- Carries two lift rotors under a drone's left wing, and their supply leads inside it.
- Datum: the boom's axis, y forward, z up. Rotor axes at y ±486 mm; each pulls up to 80 N upward.
- Wing joint: two bolts at y 18 and -138, upright, each in a sleeve of 8 mm that takes its preload.
- Motor brackets: channels 32.3 mm wide inside, glued on and riveted from both sides with 4 mm rivets at y ±433 and ±455. They are rolled 9 degrees about the axis, with their tops outboard.
- The motor's spacers, 7 mm thick, stand across the axis from y ±470 outward.
- Leads enter from above at y -68 and -94. They leave below at y 345, 21 degrees inboard of straight down, and at y -345, 3 degrees outboard. Each passes a grommet for a 14 mm hole.
- Outdoors. 200 a year.

Bending decides the section. With 80 N at y 486 and the first bolt at y 18, the moment is 37 N m. A drawn 6061 tube of 32 x 1 mm has a section modulus of 732 mm³; the bolt's two holes bring it down to about 490, so the stress there is about 75 MPa, less than a third of yield. The tube weighs 0.24 kg and fits the brackets with a bond line.

I saw it to 928 mm. Its ends at y ±464 stop 6 mm short of the motors' spacers, so the screws need not pass through the tube.

Then it is drilled in a jig, because the holes point several ways: 8.2 mm right through for the two sleeves, four of 14 mm through one wall for the grommets, and eight of 4.1 mm for the rivets, turned with the brackets. The holes above lie between the bolts, where the moment is a little lower. All edges are deburred inside and out, since leads are drawn past them, and the tube is painted.

CAD program (CadQuery, mm):

```python
"""Left boom."""

import math
import cadquery as cq

CONTROLLER_OFF = 8
POWER_PLUG, POWER_PLUG_AT = (15.5, 14, 8), (13, 2)  # XT60; x, z of the sockets in a controller's ends
DIHEDRAL = 1
HARNESS_AT = (-81, 2.5)
DSUB_POWER = (9.3, 16.1)
BOOM_D = 32
BOOM_WALL = 1
BOOM_BOLTS = ((18, 100), (-138, 80))
BOLT_SLEEVE = (8, 5.3)
GROMMET_HOLE = 14
ROTOR_Y, CANT = 486, 8
FEED_Y = -141
BOOM_HALF = ROTOR_Y - 22
RIVET_D, RIVET_Y = 4, (-53, -31)
CONTROLLER_AT = (-100, -29)  # y, z in the pod


def bore(ys, d, z0, z1, angle=0):
    """Cylinders across the boom's axis at each y, turned about it from +z towards +x."""
    return (
        cq.Workplane("XY", origin=(0, 0, z0))
        .pushPoints([(0, y) for y in ys])
        .circle(d / 2)
        .extrude(z1 - z0)
        .rotate((0, 0, 0), (0, 1, 0), angle)
    )


BOOM_OUTLETS = [HARNESS_AT[0] + end * sum(DSUB_POWER) / 2 for end in (1, -1)]  # under each motor's two contacts
POD_TILT = -(CANT + DIHEDRAL)  # on the left side
PLUG_X, PLUG_Z = POWER_PLUG_AT[0] - CONTROLLER_OFF, CONTROLLER_AT[1] + POWER_PLUG_AT[1] + POWER_PLUG[2] / 2  # their axis in a pod
FEED_ANGLE = math.degrees(math.atan2(PLUG_X, PLUG_Z))  # from the boom's axis at theirs
RIVETS = [end * (ROTOR_Y + y) for end in (1, -1) for y in RIVET_Y]

R = BOOM_D / 2

boom = (
    cq.Workplane("XZ")
    .circle(R)
    .circle(R - BOOM_WALL)
    .extrude(BOOM_HALF, both=True)
)

# sleeves, through both walls
boom = boom.cut(bore([y for y, _ in BOOM_BOLTS], BOLT_SLEEVE[0] + 0.2, -R - 3, R + 1))

# grommets, through one wall
boom = boom.cut(bore(BOOM_OUTLETS, GROMMET_HOLE, R - 10, R + 1))
for end in (1, -1):
    boom = boom.cut(
        bore([end * (ROTOR_Y + FEED_Y)], GROMMET_HOLE, R - 10, R + 1, POD_TILT + end * FEED_ANGLE)
    )

# rivets, through both walls
boom = boom.cut(bore(RIVETS, RIVET_D + 0.1, -R - 2, R + 2, POD_TILT + 90))

result = boom
```
